This shaft turns a robot's track sprocket, with 28 N m for hours and 56 N m for seconds, in both directions. Measure along it from the track's middle, negative toward the robot. A gearbox with a hollow output, 18 H7 with a 6 mm keyway, reaches from −154 to −76. A 6204 bearing (20 mm bore, inner ring 28.6 mm outside) sits from −47 to −33. The sprocket's hub, 20 H7 with a 6 mm keyway and a 0.5 mm chamfer in the bore's end at the bearing, runs from −33 to 19, and a washer with an M10 screw presses it against the bearing. The housing round the shaft has a 39 mm bore. A hard bump loads the sprocket with 1,957 N at zero. Mud and water reach the outer end. The fleet takes 200 shafts a year.

Bending is worst at the bearing: 1,957 N × 40 mm = 78 N m, or 100 MPa on 20 mm. With 36 MPa of shear from 56 N m that combines to about 117 MPa. 42CrMo4 leaves room for the notches at the keyway ends under reversing torque.

The shaft is turned from both ends, its two keyways are milled in one set-up so that they line up, and it is zinc plated with the fits masked.

A 26 mm collar from −74 to −47 backs the bearing's inner ring, and a 1.5 mm fillet eases the step down to 18 mm. The collar's other step, at −47, lies right beside the worst bending, where a turning shaft can crack from a sharp corner. It has a 0.6 mm fillet, which clears the bearing's 1 mm corner. The bearing's journal is a little larger than the sprocket's seat, so the bearing slides on easily and then grips. Both keys are 6 × 6 × 32; the gearbox one bears 48 MPa at rated torque. The end stops 0.5 mm inside the hub, so that the screw clamps hub and bearing.

CAD program (CadQuery, mm):

```python
"""Drive shaft."""

import math
import cadquery as cq

TRACK_X = 255
LEAD_IN = 0.5
B6004 = (20, 42, 12, 27)
B6204 = (20, 47, 14, 28.6)
BIG_AXLE = (27, 26, 26, B6004, 10)
END_PLAY = 0.5
END_DRILL = 24  # depth of the hole for the end screw
REDUCER_X = 140
OUTPUT_D = 18
BEARING_FRONT = -33
BEARING_BACK = BEARING_FRONT - B6204[2]
SHAFT_BACK, COLLAR_BACK, COLLAR_D, SHAFT_FILLET = -152, -74, 26, 1.5
BEARING_FILLET = 0.6  # clears the bearing's 1 mm corner
KEY_W, KEY_LENGTH, KEY_DEPTH = 6, 32, 3.5  # DIN 6885 A
KEY_PLACES = ((REDUCER_X - TRACK_X, OUTPUT_D), (-15, B6204[0]))  # middle, shaft diameter
KEY_GRIP = 0.03
SLIP = 0.02  # off a shaft that slides into its bore
RING_FIT = 0.01  # on the bearing's journal (k6)
SPROCKET_WEB = 15
RING_T = 4
HUB_END = SPROCKET_WEB + RING_T


def section(*corners):
    """Half section of a round piece from (diameter, z) corners."""
    return cq.Workplane("XZ").polyline([(d / 2, z) for d, z in corners]).close()


def rims(*places):
    """Filter for the round edges about the piece's axis at these (diameter, z)."""
    return lambda e: e.geomType() == "CIRCLE" and any(
        abs(2 * e.radius() - d) + (e.Center() - cq.Vector(0, 0, z)).Length < 1e-3 for d, z in places)


def drill_point(diameter):
    return diameter / 2 / math.tan(math.radians(70))


def end_hole(thread, end):
    """Corners of the tapped hole in a shaft's end, from its mouth to the axis."""
    return [(thread, end), (thread, end - END_DRILL), (0, end - END_DRILL - drill_point(thread))]


inner, journal, outer, end = OUTPUT_D - SLIP, B6204[0] + RING_FIT, B6204[0] - SLIP, HUB_END - END_PLAY
shaft = (
    section((0, SHAFT_BACK), (inner, SHAFT_BACK), (inner, COLLAR_BACK), (COLLAR_D, COLLAR_BACK), (COLLAR_D, BEARING_BACK),
            (journal, BEARING_BACK), (journal, BEARING_FRONT), (outer, BEARING_FRONT + LEAD_IN), (outer, end),
            *end_hole(BIG_AXLE[4], end))
    .revolve(360, (0, 0, 0), (0, 1, 0))
    .edges().filter(rims((inner, SHAFT_BACK), (outer, end))).chamfer(LEAD_IN)
    .edges().filter(rims((inner, COLLAR_BACK))).fillet(SHAFT_FILLET)
    .edges().filter(rims((journal, BEARING_BACK))).fillet(BEARING_FILLET)
)
for middle, diameter in KEY_PLACES:
    keyway = (
        cq.Workplane("ZX").workplane(offset=diameter / 2 - KEY_DEPTH)
        .center(middle, 0)
        .slot2D(KEY_LENGTH, KEY_W - KEY_GRIP)
        .extrude(KEY_W)
    )
    shaft = shaft.cut(keyway)

result = shaft
```
